- Holds a thin plastic film over the mouth of a satellite's horn antenna, so that the film can't lift or tear at its edge.
- Measured from the horn's axis, the mouth ends in a lip from radius 292 to 308 mm, of 1.21 mm aluminium sheet. Its face is flat from 295 mm outward; inside that it rounds down into the horn.
- The film is of PET, 0.5 mm thick and 616 mm across. It lies on the lip, under this part.
- Lip and film will be drilled to match the hole pattern chosen here.
- The antenna needs its mouth open: at most 3 mm may stand inside the lip.
- Load: the film weighs 0.2 kg and sees 15 g. The horn is vented, so there is little air pressure.
- Sun and vacuum for ten years.
- One is needed each year.

The film's launch load is small, 0.2 × 147 = 29 N, so holding the edge evenly matters more than strength.

The part is a flat ring, 616 mm outside and 580 mm inside, cut from 1.21 mm 6061-T6. Its 18 mm width covers the whole lip and goes 2 mm further in, so the film is backed past the lip's inner edge and the mouth stays open.

Twenty-four small rivets, 2 mm thick, go through ring, film and lip. They sit at radius 304 mm, two diameters from the edge, and 80 mm apart. Each carries little more than 1 N along the horn's axis, but far more across it: a taut PET film (4 GPa) sags about 5 mm under its load, and so pulls inward with 29 / (4π × 5) = 0.46 N/mm, or 37 N a rivet. On 2 × 0.5 mm of film that is 37 MPa, below the 55 MPa or more at which PET yields. Rivets suit two thin sheets, which have no depth for a thread.

The ring has the lip's gauge, so both sides of the film are clamped alike.

CAD program (CadQuery, mm):

```python
"""L horn ring."""

import cadquery as cq

HORN_MOUTH = 308
HORN_T = 1.21
RIVET = 2
RIVET_EDGE = 4

result = (
    cq.Workplane("XY")
    .circle(HORN_MOUTH)
    .circle(HORN_MOUTH - 36 / 2)
    .extrude(HORN_T)
    .cut(
        cq.Workplane("XY")
        .polarArray(HORN_MOUTH - RIVET_EDGE, 0, 360, 24)
        .circle((RIVET + 0.1) / 2)
        .extrude(HORN_T)
    )
)
```
